A dog ball launcher drops wet 48 to 50 mm balls down a throat, round a bend and out at 35° above level; this is the left half of that pipe, split on its mid-plane. Datum: the floor under the throat's axis. The bowl's 59 mm spigot ends 139 up. The mouth is 127 forward, 137.5 up; the muzzle's 61.5 mm sleeve ends 33 behind it and has catch notches 17 to 21 behind it. A 60 mm wheel's axis lies 78 behind the mouth, 50 aside; its unit's screws sit 34 aside, 24 fore and aft and 22.5 up and down. A gate lever turns on a 3 mm pin 33.6 rearward, 99 up; its 0.4 N spring hooks on 48 rearward, 131 up. Base pillars, 26 up, stand 15 forward, 32 aside, and 27 rearward, 16 aside. A pipe on the base, 11 mm in bore, takes the drain 38 forward; its top is 31 up. The plunger of a solenoid on the right half pulls the lever down, in line with the spring. The falling ball lands on a foam pad of 24 x 14 x 2 mm. A 64 x 56 mm board and a beam sensor need dry seats. Yearly: 50,000.

No core can leave a bend of 125°, but a pipe split along its path opens like a shell, so each half is an ABS moulding with 2 mm walls. The bore is 55 mm, 2.5 mm clear of the largest ball, and the bend's radius is 38 mm.

A flat web beside the pipe carries the joint: six screw bosses and two locating pins. Two legs under a sole stand on the base. A window, 52 by 38 mm, lets the tyre into the bore.

Sockets at both ends have 0.7 mm of play and a lead-in, since bowl and muzzle hang in another housing part. A barbed tongue holds the muzzle.

For the water, a 5 mm drain opens at the lowest point, and a gutter under the lever's gap leads back to it. The board stands 35.5 mm from the joint, on three pillars and a post on the pipe. A shallow pocket in the bend takes a landing pad.

The part in FreeCAD (millimetres):

```python
"""Left channel. x = 0 is the joint and +x the left; y runs rearward, with the throat's axis at y = 27; z = 0 is the floor."""

import math
import FreeCAD as App
import Part
from FreeCAD import Vector


def sin(degrees):
    return math.sin(math.radians(degrees))


def cos(degrees):
    return math.cos(math.radians(degrees))


def tan(degrees):
    return math.tan(math.radians(degrees))


OUT, BACK, UP = Vector(1, 0, 0), Vector(-1, 0, 0), Vector(0, 0, 1)
SIDES = (1, -1)
DRAFT, RIB_DRAFT = 1, 0.5
WALL = 2  # of the inner mouldings
ROOT_R = 0.6
PLAY = 0.2  # a side, between mouldings
POWER_D = 1.4
PILOT = 2.3
BOSS_D = 6.2
SMALL_PILOT = 1.75
SMALL_BOSS = 4.8
BALL_D = 50
LAUNCH = 35
MOUTH_Y, MOUTH_Z = -100, 137.5
BARREL_OUT = Vector(0, -cos(LAUNCH), sin(LAUNCH))  # out of the mouth
BARREL_UP = Vector(0, sin(LAUNCH), cos(LAUNCH))
BORE_R = 27.5
TUBE_R = BORE_R + WALL
THROAT_Y, BEND_R = 27, 38
BEND_Y = THROAT_Y - BEND_R
BEND_END = (BEND_Y - BEND_R * sin(LAUNCH) - MOUTH_Y) / cos(LAUNCH)  # behind the mouth
BEND_Z = MOUTH_Z - BEND_END * sin(LAUNCH) + BEND_R * cos(LAUNCH)
SPIGOT_END = 139
MOUTH_R = 28.7
SLEEVE_END = 33
SLEEVE_WALL = 2.6
SLEEVE_R = MOUTH_R + SLEEVE_WALL - SLEEVE_END * tan(DRAFT)  # outside, at its end
SOCKET_L, THROAT_SOCKET_L, END_PLAY = 9, 3, 0.6
SOCKET_PLAY = 0.7
SOCKET_LEAD = 1.2
CATCH_X, CATCH_TIP, CATCH_W, CATCH_T = 31.2, 17.5, 12, 1.3  # a tongue on each side of the barrel; its tip behind the mouth
BARB_AT, BARB_H, BARB_RAMP = 20.5, 1.2, 62  # the muzzle goes in with about 15 N and pulls out with 30 to 50 N
BARB_X = MOUTH_R + SLEEVE_WALL - BARB_AT * tan(DRAFT) - BARB_H
WEB_REAR, WEB_EAR, WEB_TOP, SOLE_Z = 71.5, 80, 137, 38
WEB = [(-95, 79), (-50, 44), (-20, SOLE_Z), (66, SOLE_Z), (66, 87), (WEB_REAR, 92), (WEB_REAR, 119), (WEB_EAR, 125), (WEB_EAR, WEB_TOP), (-20, WEB_TOP), (-52.5, 139.7)]  # y, z
WEB_SCREWS = [(-27, 131), (-82, 79), (-44, 52), (33, 56), (60, 83), (67, 132.5)]
WEB_PINS, PIN_D, WEB_BOSS_H = [(-63, 65), (61, 70)], 3, 8
MOTOR_KEYHOLE, EMITTER_KEYHOLE, KEYHOLE_D = (-1, SOLE_Z + 6), (-12, WEB_TOP - 6), 4.4  # they carry the leads of the right side through the web
DRAIN_D, SPOUT_END = 5, 28  # at the bend's lowest point; its spout hangs in a pipe on the base
GUTTER = [(48.5, 83), (35, 68), (22, 66.5), (14, 61.7), (36.5, 65), (60, 88.3), (74, 90.4)]  # y, z: leads what drips off the lever back into the bend, behind the pad
WINDOW_L, WINDOW_H = 52, 38
SOLE_T, LEG_END = 2.6, 26
SOLE = [(0, 5), (38, 6), (38, 19), (22, 60), (0, 61)]
LEGS = [(32, 12), (16, 54)]
SENSOR_Z, SENSOR_SCREWS = 135, 26  # an infrared beam crosses the throat between two small holes, and the waiting ball breaks it
BOARD_X, PILLAR_H, PILLAR_D = 35.5, 28.5, 8  # the boards stand off the halves, clear of drips
PAD_L, PAD_W, PAD_T, PAD_TURN = 24, 14, 2, 38  # where the falling ball lands
WHEEL_AT = 78
LUG_X = 34
LUG_Y = 24
LUG_Z = 22.5
BALL_Y = THROAT_Y - BORE_R + BALL_D / 2
BALL_Z = BEND_Z + math.sqrt(BEND_R**2 - (BALL_Y - BEND_Y) ** 2)
LEVER_LEAN = 45
LEVER_L = 26
LEVER_W = 9
STROKE, SWING, LEVER_GAP = 10, 38, 2
PIVOT_Y, PIVOT_Z = BALL_Y + (BALL_D / 2 + LEVER_L) * sin(LEVER_LEAN), BALL_Z - (BALL_D / 2 + LEVER_L) * cos(LEVER_LEAN)
PIVOT_D = 3
PIVOT_L = 16
GATE_PIN_D = 2
ARM = STROKE / 2 / tan(SWING / 2)  # from the pivot to the plunger's line
PLUNGER_AXIS = 7.9
SPRING_WIRE = 0.3
SPRING_L = 30
SPRING_FOOT = PIVOT_Z + (STROKE - GATE_PIN_D - SPRING_WIRE) / 2
SPRING_PEG_D, SPRING_PEG_L = 2.8, 15
SOLENOID_Y = PIVOT_Y + ARM
LIGHT_HOLE = 3.2
LAMP_STANDOFF = 2.3
MAIN_Y = 34.5
MAIN_Z = 82
MAIN_SCREWS = [(x, y) for x in (-28, 28) for y in (-24, 24)]


def peg(at, way, d, long, draft=0.0):
    """A round boss or pin that starts at a point with the diameter d and widens along its way by the draft."""
    if draft:
        return Part.makeCone(d / 2, d / 2 + long * tan(draft), long, Vector(at), way)
    return Part.makeCylinder(d / 2, long, Vector(at), way)


def pilot(at, way, deep, d=PILOT):
    """The drafted hole in which a tapping screw forms its thread."""
    return peg(at, way, d + 0.1, deep, -RIB_DRAFT)


def prism(points, way):
    """A flat outline, extruded."""
    return Part.Face(Part.makePolygon(points + points[:1])).extrude(way)


def slab(at, along, wide, high, long, draft=0.0):
    """A rectangular body that stands out along x, with its width along a direction, and narrows by the draft."""
    across = OUT.cross(along)
    ends = []
    for x in (0, long):
        middle = at + OUT * x
        a = along * (wide / 2 - x * tan(draft))
        b = across * (high / 2 - x * tan(draft))
        ends.append(Part.makePolygon([middle - a - b, middle + a - b, middle + a + b, middle - a + b, middle - a - b]))
    return Part.makeLoft(ends, True, True)


def half_round(at, along, profile):
    """The left half of a round body. Its profile has points of (radius, length along the axis)."""
    across = OUT.cross(along)
    points = [at + across * r + along * length for r, length in profile]
    return Part.Face(Part.makePolygon(points + points[:1])).revolve(at, along, 180)


def below(points):
    """A block along y with an outline in x and z, to trim the ribs with."""
    return prism([Vector(x, -10, z) for x, z in points], Vector(0, 100, 0))


def in_barrel(behind, up=0, x=0):
    return Vector(x, MOUTH_Y, MOUTH_Z) + BARREL_UP * up - BARREL_OUT * behind


def duct(r, barrel_end, throat_end):
    """The left half of a round body along the ball's path. Each end is a profile of (radius, length from the bend)."""
    throat = Vector(0, THROAT_Y, BEND_Z)
    front, rear = throat - Vector(0, r, 0), throat + Vector(0, r, 0)
    section = Part.Wire([Part.Arc(front, throat + OUT * r, rear).toShape(), Part.LineSegment(rear, front).toShape()])
    body = Part.Face(section).revolve(Vector(0, BEND_Y, BEND_Z), BACK, 90 + LAUNCH)
    for at, along, profile in ((throat, UP, throat_end), (in_barrel(BEND_END), BARREL_OUT, barrel_end)):
        body = body.fuse(half_round(at, along, [(0, 0), (r, 0), *profile, (0, profile[-1][1])]))
    return body.removeSplitter()


def socket_profiles(r, end, long):
    """Outside and inside of a socket of radius r for a tube that ends so far from the bend; no face is square to the axis, for draft."""
    floor = end - END_PLAY
    outside = [(TUBE_R, floor - 3.4), (r + WALL, floor - 0.4), (r + WALL, end + long - 0.4), (r, end + long), (r - 1, end + long)]
    inside = [(BORE_R, floor - 0.7), (r, floor), (r, end + long - SOCKET_LEAD), (r + SOCKET_LEAD, end + long + 0.1), (r + SOCKET_LEAD, end + long + 1)]
    return outside, inside


BARREL_SOCKET = socket_profiles(SLEEVE_R + SOCKET_L * tan(DRAFT) + SOCKET_PLAY, BEND_END - SLEEVE_END, SOCKET_L)
THROAT_SOCKET = socket_profiles(TUBE_R + SOCKET_PLAY, SPIGOT_END - BEND_Z, THROAT_SOCKET_L)
PAD_WAY = Vector(0, cos(PAD_TURN), -sin(PAD_TURN))  # into the wall
PAD_ALONG = Vector(0, -sin(PAD_TURN), -cos(PAD_TURN))
PAD = Vector(0, BEND_Y, BEND_Z) + PAD_WAY * math.sqrt((BEND_R + BORE_R) ** 2 - (PAD_L / 2) ** 2)


def lug_bosses():
    """For each screw of a wheel unit: its y and z, and the x at which its hole ends over the bore."""
    places = []
    for along in (-LUG_Y, LUG_Y):
        for up in (-LUG_Z, LUG_Z):
            at = in_barrel(WHEEL_AT + along, up)
            off = abs(up) if WHEEL_AT + along < BEND_END else abs(math.hypot(at.y - BEND_Y, at.z - BEND_Z) - BEND_R)
            places.append((at.y, at.z, math.sqrt(BORE_R**2 - (off - PILOT / 2) ** 2) + 1.5))
    return places


def beside_barrel(x, start, end, wide):
    """A block that runs along x from the joint, between two places behind the mouth."""
    return slab(in_barrel((start + end) / 2), BARREL_OUT, end - start, wide, x)


def catch():
    """A tongue beside the muzzle's sleeve. Its barb has a lead-in, and a ramp by which it lets go."""
    root = SLEEVE_END + 1
    barb = [(CATCH_X, CATCH_TIP), (BARB_X, BARB_AT - 0.6), (BARB_X, BARB_AT), (CATCH_X, BARB_AT + (CATCH_X - BARB_X) / tan(BARB_RAMP))]
    profile = [(BORE_R + 1, root + 8), (CATCH_X + CATCH_T, root), (CATCH_X + CATCH_T, CATCH_TIP), *barb, (CATCH_X, root), (BORE_R + 1, root + 1)]
    return prism([in_barrel(behind, -CATCH_W / 2, x) for x, behind in profile], BARREL_UP * CATCH_W)


def on_lever(turn, out, aside=0):
    """A point in the lever's plane, so far out from the pivot along an arm and so far to the left of it."""
    return out * cos(turn) - aside * sin(turn), out * sin(turn) + aside * cos(turn)


STRUT = 90 + LEVER_LEAN
MAIN_POSTS = [(MAIN_Y + y, MAIN_Z - x) for x, y in MAIN_SCREWS]  # y, z
PILLARS = [(y, z) for y, z in MAIN_POSTS if math.hypot(y - BEND_Y, z - BEND_Z) > BEND_R + TUBE_R]  # the fourth post stands on the tube


def lever_room():
    """Half of the gap in which the lever swings; its front edge is the shut gate's stop, and its floor falls to the gutter."""
    stop = [on_lever(STRUT, out, LEVER_W / 2) for out in (LEVER_L + 4, -2)]
    outline = [*stop, *[(y - PIVOT_Y, z - PIVOT_Z) for y, z in GUTTER], (13, 10.5), (4.8, 8), (2.3, LEVER_L + 1.5), (-8, LEVER_L + 1.5)]
    return prism([Vector(0, PIVOT_Y + y, PIVOT_Z + z) for y, z in outline], OUT * (LEVER_GAP / 2))


def channel_rooms():
    """All that opens toward the joint between the halves."""
    rooms = [duct(BORE_R, BARREL_SOCKET[1], THROAT_SOCKET[1]), slab(PAD + PAD_WAY * (PAD_T - 3), PAD_ALONG, PAD_L + 0.6, 6, PAD_W / 2 + PLAY, RIB_DRAFT)]
    rooms += [lever_room(), pilot((0, PIVOT_Y, PIVOT_Z), OUT, PIVOT_L / 2 + PLAY, PIVOT_D + PLAY), peg((0, BEND_Y, SPOUT_END - 1), UP, DRAIN_D, BEND_Z - BEND_R - SPOUT_END)]
    rooms += [peg((0, y, z), OUT, PILLAR_D - 2.6, PILLAR_H - WALL, -DRAFT) for y, z in PILLARS]
    rooms += [pilot((0, y, z), OUT, WALL + WEB_BOSS_H) for y, z in WEB_SCREWS]
    return rooms


def web(thick):
    """The plate along the joint, with round corners."""
    plate = prism([Vector(0, y, z) for y, z in WEB], OUT * thick)
    corners = [e for e in plate.Edges if abs(e.Vertexes[0].X - e.Vertexes[-1].X) > thick / 2]
    return plate.makeFillet(4, corners)


def window():
    """The wheel's window, a slot along the barrel that widens outward."""
    ends = []
    for x in (0, TUBE_R):
        r = WINDOW_H / 2 + x * tan(DRAFT)
        middle = in_barrel(WHEEL_AT, 0, 10 + x)
        a = middle + BARREL_OUT * ((WINDOW_L - WINDOW_H) / 2)
        b = middle - BARREL_OUT * ((WINDOW_L - WINDOW_H) / 2)
        up = BARREL_UP * r
        ends.append(Part.Wire([
            Part.Arc(a - up, a + BARREL_OUT * r, a + up).toShape(),
            Part.LineSegment(a + up, b + up).toShape(),
            Part.Arc(b + up, b - BARREL_OUT * r, b - up).toShape(),
            Part.LineSegment(b - up, a - up).toShape(),
        ]))
    return Part.makeLoft(ends, True, True)


half = web(WALL)
for (y, z), edge in ((MOTOR_KEYHOLE, SOLE_Z), (EMITTER_KEYHOLE, WEB_TOP)):
    high = abs(edge - z)
    half = half.cut(peg((0, y, z), OUT, KEYHOLE_D, WALL))
    half = half.cut(Part.makeBox(WALL, POWER_D + PLAY, 2 * high, Vector(0, y - (POWER_D + PLAY) / 2, edge - high)))
half = half.fuse(duct(TUBE_R, BARREL_SOCKET[0], THROAT_SOCKET[0])).removeSplitter()
tube = [f for f in half.Faces if not isinstance(f.Surface, Part.Plane) and f.Area > 100]
roots = [e for f in tube for e in f.Edges
         if abs(e.CenterOfMass.x - WALL) < 0.001 and all(abs(v.X - WALL) < 0.001 for v in e.Vertexes)]
half = half.makeFillet(ROOT_R, roots)

# the drain's spout
r, top = DRAIN_D / 2 + WALL, BEND_Z - BEND_R - BORE_R
bodies = [half_round(Vector(0, BEND_Y, 0), UP, [(0, SPOUT_END - 0.5), (r - 0.8, SPOUT_END), (r, SPOUT_END + 0.8), (r, top), (0, top)])]

# thicker over the lever's gap
thick = WALL + LEVER_GAP / 2
bodies.append(web(thick).common(Part.makeBox(thick, 30, 42, Vector(0, PIVOT_Y - 15, PIVOT_Z + 8.5 - 21))))

# sole, legs and gussets
sole = prism([Vector(x, y, SOLE_Z) for x, y in SOLE], UP * SOLE_T)
top = SOLE_Z + SOLE_T
bodies.append(sole.common(below([(0, SOLE_Z), (50, SOLE_Z), (50, top - 50 * tan(DRAFT)), (0, top)])))
bodies += [peg((x, y, LEG_END), UP, BOSS_D, SOLE_Z - LEG_END + 1, RIB_DRAFT) for x, y in LEGS]
for (x, y), top in zip(LEGS, (80, 108)):
    gusset = slab(Vector(0, y, (SOLE_Z + 1 + top) / 2), Vector(0, 1, 0), WALL, top - SOLE_Z - 1, x + 5, RIB_DRAFT)
    bodies.append(gusset.common(below([(-1, SOLE_Z), (x + 4, SOLE_Z), (x + 4 - (top + 1 - SOLE_Z) * tan(12), top + 1), (-1, top + 1)])))

bodies.append(slab(PAD + PAD_WAY * (PAD_T + WALL - 2), PAD_ALONG, PAD_L + 2 * WALL, 4, PAD_W / 2 + WALL, DRAFT))
bodies.append(peg((PIVOT_L / 2 + WALL, PIVOT_Y, PIVOT_Z), BACK, PIVOT_D + 2 * WALL, PIVOT_L / 2 + WALL, DRAFT))
bodies += [peg((LUG_X, y, z), BACK, BOSS_D, LUG_X - floor + 9, RIB_DRAFT) for y, z, floor in lug_bosses()]
bodies.append(peg((BOARD_X - LAMP_STANDOFF - 1, THROAT_Y, SENSOR_Z), BACK, 5.6, 7, DRAFT))  # a hood round the beam's phototransistor; the lamp is on the right half
holes = [peg((BOARD_X, THROAT_Y, SENSOR_Z), BACK, LIGHT_HOLE + PLAY, 10, -RIB_DRAFT)]
posts = [(THROAT_Y + end * SENSOR_SCREWS / 2, SENSOR_Z, 9) for end in SIDES]
bodies += [peg((WALL + WEB_BOSS_H, y, z), BACK, BOSS_D, WEB_BOSS_H + 1, DRAFT) for y, z in WEB_SCREWS]
bodies.append(peg((SPRING_PEG_L, SOLENOID_Y, SPRING_FOOT + SPRING_L - (SPRING_WIRE + SPRING_PEG_D) / 2 - (SPRING_PEG_L - PLUNGER_AXIS) * tan(RIB_DRAFT)), BACK, SPRING_PEG_D, SPRING_PEG_L, RIB_DRAFT))
bodies += [peg((0, y, z), BACK, PIN_D, WALL, -5) for y, z in WEB_PINS]
bodies += [peg((PILLAR_H, y, z), BACK, PILLAR_D, PILLAR_H, DRAFT) for y, z in PILLARS]
posts += [(y, z, BOARD_X - PILLAR_H) for y, z in MAIN_POSTS]
bodies += [peg((BOARD_X, y, z), BACK, SMALL_BOSS, deep + 3, DRAFT) for y, z, deep in posts]
for body in bodies:
    half = half.fuse(body).removeSplitter()

holes += [pilot((BOARD_X, y, z), BACK, deep, SMALL_PILOT) for y, z, deep in posts]
holes += [pilot((LUG_X, y, z), BACK, LUG_X - floor) for y, z, floor in lug_bosses()]
holes += [pilot((x, y, LEG_END), UP, SOLE_Z - LEG_END) for x, y in LEGS]
for room in channel_rooms() + holes:
    half = half.cut(room)
half = half.cut(window())
half = half.cut(beside_barrel(BOARD_X, CATCH_TIP, SLEEVE_END + 0.4, CATCH_W + 3))
half = half.fuse(catch()).removeSplitter()

result = half
Part.show(result)
```
